- Closes the left half of the gap between a robot's deck and the hood above it, and holds a light.
- Coordinates from the centreline, midway between the axles: x left, y rearward, in mm.
- The hood's lower edge is 24 above the deck. Its outside runs through (0, -298), (85, -298), (125, -210), (154, 104) and (0, 104), and its ASA wall is 2.5 thick. The wall leans inward as it rises, most at the flank, by 1 in 3. The hood is lowered on last.
- The deck has M4 nuts at (112, -157) and (131, 52).
- At the front, a cover rises 9 above the deck, as far as 43 from the centreline.
- The light faces out at the front corner. Its lens is 69.6 x 10.6, centred 12 above the deck, with a 76 x 15 rim behind.
- The arm's post stands in the middle, so the band comes in from the side.
- Carries only the light; drips.
- 20 a year.

Because the post is in the way, the band is half a ring that slides in sideways. It is one laser-cut strip of 2 mm 5052, 28 mm high. That puts its top 4 mm above the hood's edge, so the two overlap and drips run off outside.

Three bends of 65°, 19° and 95° take it round the nose corner, along the flank and across the rear, just inside the hood's wall. As this leans inward, only 0.2 mm is left at the band's top where the flank begins, and the coat takes about half of that. If a bend is slightly off, the two touch there and the hood's thin wall gives. A foot 240 mm long folds in from the flank's lower edge and takes both screws. It is notched at its ends, so that its bend doesn't tear the strip.

Near the centreline the lower edge is cut up by 10 mm over 48 mm, which clears the front cover. The corner flat has a 70 x 11 slot. The lens shows through it, and the light's rim is glued behind. Powder coat finishes the band.

The part in FreeCAD (millimetres):

```python
"""Left waist band.

The origin is on the centreline at the deck's top, on the outside of the nose flat (the brief's y = -293).
x runs to the robot's right, y up and z rearward, so this left half lies at negative x.
"""

import math
import FreeCAD as App
import Part
from FreeCAD import Vector

BAND = [(82, -293), (121, -208), (149, 98)]
BAND_H, BAND_T, BAND_SCREWS = 28, 2, (50, 260)
LIGHT_L, LIGHT_H, LIGHT_Z = 70, 11, 12
CLEAR = {2: 2.4, 2.5: 2.9, 3: 3.4, 4: 4.5, 5: 5.5, 6: 6.6, 8: 9}
X = Vector(1, 0, 0)
Z = Vector(0, 0, 1)


def outline(points):
    """A face through corners (x, y); a third number rounds that corner."""
    runs = []
    for k, p in enumerate(points):
        at = Vector(p[0], p[1], 0)
        if len(p) < 3:
            runs.append([at])
            continue
        before, after = points[k - 1], points[(k + 1) % len(points)]
        u = (Vector(before[0], before[1], 0) - at).normalize()
        v = (Vector(after[0], after[1], 0) - at).normalize()
        half = u.getAngle(v) / 2
        middle = (u + v).normalize()
        runs.append([at + u * (p[2] / math.tan(half)), at + middle * (p[2] / math.sin(half) - p[2]), at + v * (p[2] / math.tan(half))])
    edges = []
    for run, following in zip(runs, runs[1:] + runs[:1]):
        if len(run) > 1:
            edges.append(Part.Arc(*run).toShape())
        if (following[0] - run[-1]).Length > 1e-6:
            edges.append(Part.LineSegment(run[-1], following[0]).toShape())
    return Part.Face(Part.Wire(edges))


def rectangle(x0, y0, x1, y1, r=0):
    return [(x, y, r) if r else (x, y) for x, y in ((x0, y0), (x1, y0), (x1, y1), (x0, y1))]


def flat(edge, windows=(), holes=()):
    """A flat of a sheet piece: its outline, its windows and its round holes (x, y, d)."""
    solid = outline(edge).extrude(Z * t)
    for w in windows:
        solid = solid.cut(outline(w).extrude(Z * t))
    for x, y, d in holes:
        solid = solid.cut(Part.makeCylinder(d / 2, t + 2, Vector(x, y, -1)))
    return solid


def bend(length, angle):
    """A bend along x that folds up; the inside radius is one thickness."""
    across = Part.Face(Part.makePolygon([Vector(0, 0, 0), Vector(length, 0, 0), Vector(length, 0, t), Vector(0, 0, t), Vector(0, 0, 0)]))
    return across.revolve(Vector(0, 0, 2 * t), X, angle)


def root(x, y, angle=0):
    """Where a bend starts on its flat."""
    return App.Placement(Vector(x, y, 0), App.Rotation(Z, angle))


def beyond(angle):
    """Where the next flat lies, as seen from the start of the bend."""
    return App.Placement(Vector(0, 0, 0), App.Rotation(X, angle), Vector(0, 0, 2 * t))


t = BAND_T

# The nose is the flat that stays; the bends fold up toward the inside.
corners = [Vector(0, BAND[0][1], 0), *(Vector(x, y, 0) for x, y in BAND), Vector(0.5, BAND[2][1], 0)]
runs = [b - a for a, b in zip(corners, corners[1:])]
turns = [math.degrees(a.getAngle(b)) for a, b in zip(runs, runs[1:])]
backs = [0, *(2 * BAND_T * math.tan(math.radians(turn / 2)) for turn in turns), 0]
nose, corner, side, rear = (run.Length - a - b for run, a, b in zip(runs, backs, backs[1:]))

# beyond the nose, x runs across the band and y on round the robot
a, b, lift = BAND_SCREWS[0] - 15 - backs[2], BAND_SCREWS[1] + 15 - backs[2], 2 * BAND_T
foot = flat([(0, 0), (b - a, 0), (b - a, 18, 4), (0, 18, 4)], (), [(u, 14 - lift, CLEAR[4]) for u in (15, b - a - 15)])
notch = [(0, a - 3), (lift + 2, a - 3, 1), (lift + 2, a, 1), (lift, a), (lift, b), (lift + 2, b, 1), (lift + 2, b + 3, 1), (0, b + 3)]
flank = flat([(0, 0), *notch, (0, side), (BAND_H, side), (BAND_H, 0)])
slot = rectangle(LIGHT_Z - LIGHT_H / 2, (corner - LIGHT_L) / 2, LIGHT_Z + LIGHT_H / 2, (corner + LIGHT_L) / 2, 1.5)
wing = flat(rectangle(0, 0, BAND_H, corner), [slot])
back = flat(rectangle(0, 0, BAND_H, rear))
front = flat([(-0.1, 10), (-48, 10, 3), (-56, 0), (-nose, 0), (-nose, BAND_H), (-0.1, BAND_H)])

wing_root = root(-nose, 0, 90)
wing_at = wing_root * beyond(turns[0])
flank_root = wing_at * root(0, corner)
flank_at = flank_root * beyond(turns[1])
foot_root = flank_at * root(lift, a, 90)
foot_at = foot_root * beyond(90)
back_root = flank_at * root(0, side)
back_at = back_root * beyond(turns[2])

placed = [
    (bend(BAND_H, turns[0]), wing_root),
    (wing, wing_at),
    (bend(BAND_H, turns[1]), flank_root),
    (flank, flank_at),
    (bend(b - a, 90), foot_root),
    (foot, foot_at),
    (bend(BAND_H, turns[2]), back_root),
    (back, back_at),
]
piece = front.multiFuse([solid.transformed(at.toMatrix()) for solid, at in placed])

result = piece.removeSplitter()
Part.show(result)
```
